Two corners of a driverless vehicle's belt need a cover between the end panel and the side panel, 200 a year in all. With the vehicle's centre as origin, the side panel's outer face ends at x = −296, y = 280.5 and the end panel's at x = −150.5, y = 434. The top plate above has its corner at x = −341, y = 475, rounded to 63 mm, and should overhang the cover slightly all round.

The cover may fill the height from the belt's lower edge to the plate's underside, 90 mm higher. Two brackets are welded inside it, one in the plane x = −166 and one in the plane y = 286. It is removed outward with the top plate in place, and has to survive knocks from trolleys.

The corner stands 40 mm proud of the side panel and 36 mm proud of the end panel, so the cover must step out at both ends. I make it from one strip of 1.5 mm DC01: laser cut, bent 45° near each end, and rolled to a 58 mm outside radius at the corner. It then follows the top plate's edge 5 mm inside it.

The slanted ends close the step to each panel without a separate piece. Both brackets meet the cover on these slants, close to its free ends, which would otherwise be the softest places.

There is no flange along the top. A flange would have to follow the rolled corner, and that takes a forming tool. The curve stiffens the sheet instead. At 89.5 mm high, the cover slides out under the plate with 0.5 mm of play.

The part in FreeCAD (millimetres):

```python
"""Plain cap. x and y are measured from the vehicle's centre, z from the ground."""

import math
import FreeCAD as App
import Part
from FreeCAD import Vector

BELT_BOTTOM = 184
BASE_TOP = 280
PANEL_T = 1.5
BEND_R = 2
BELT_X, BELT_Y, BELT_FRONT_X, BELT_SIDE_Y = 296, 434, 151, 281
CAP_X, CAP_Y, CAP_R = 336, 470, 58
BELT_GAP = 0.5
TOP_T = 6
TOP_Z = BASE_TOP - TOP_T
BELT_QUARTER = [(BELT_X, BELT_SIDE_Y), (CAP_X, BELT_SIDE_Y + CAP_X - BELT_X), (CAP_X, CAP_Y), (BELT_FRONT_X + CAP_Y - BELT_Y, CAP_Y), (BELT_FRONT_X, BELT_Y)]
BELT_TOP = TOP_Z - BELT_GAP


def outline(points, z=0):
    """A closed face at height z through (x, y) or (x, y, r): r rounds that corner."""
    spots, corners = [Vector(p[0], p[1], z) for p in points], []
    for k, here in enumerate(spots):
        r = points[k][2] if len(points[k]) > 2 else 0
        if r == 0:
            corners.append((here, None, here))
            continue
        back = (spots[k - 1] - here).normalize()
        on = (spots[(k + 1) % len(spots)] - here).normalize()
        half = back.getAngle(on) / 2
        cut = r / math.tan(half)
        crown = here + (back + on).normalize() * (r / math.sin(half) - r)
        corners.append((here + back * cut, crown, here + on * cut))
    edges = []
    for (start, crown, end), following in zip(corners, corners[1:] + corners[:1]):
        if crown is not None:
            edges.append(Part.Arc(start, crown, end).toShape())
        if (following[0] - end).Length > 1e-6:
            edges.append(Part.LineSegment(end, following[0]).toShape())
    return Part.Face(Part.Wire(edges))


def beside(points, by):
    """The open line through the points, moved to its left."""
    ways = [(Vector(*b) - Vector(*a)).normalize() for a, b in zip(points, points[1:])]
    lefts = [Vector(-w.y, w.x, 0) for w in ways]
    moved = [Vector(*p) + (a + b) * (by / (1 + a.dot(b))) for p, a, b in zip(points, lefts[:1] + lefts, lefts + lefts[-1:])]
    return [(p.x, p.y) for p in moved]


def bent(points, t, radii, z=0):
    """The section of a sheet bent to the left: one face runs through the points, the metal lies to their left; radii holds the inside radius for each bend."""
    other = beside(points, t)
    near = [points[0], *((*p, q + t) for p, q in zip(points[1:], radii)), points[-1]]
    far = [other[0], *((*p, q) for p, q in zip(other[1:], radii)), other[-1]]
    return outline(near + far[::-1], z)


def make_corner_cap():
    """For the corner on +x and +y."""
    section = bent(BELT_QUARTER, PANEL_T, (BEND_R, CAP_R - PANEL_T, BEND_R), BELT_BOTTOM)
    return section.extrude(Vector(0, 0, BELT_TOP - BELT_BOTTOM))


def make_plain_cap():
    return make_corner_cap().mirror(Vector(0, 0, 0), Vector(1, 0, 0))


result = make_plain_cap()
Part.show(result)
```
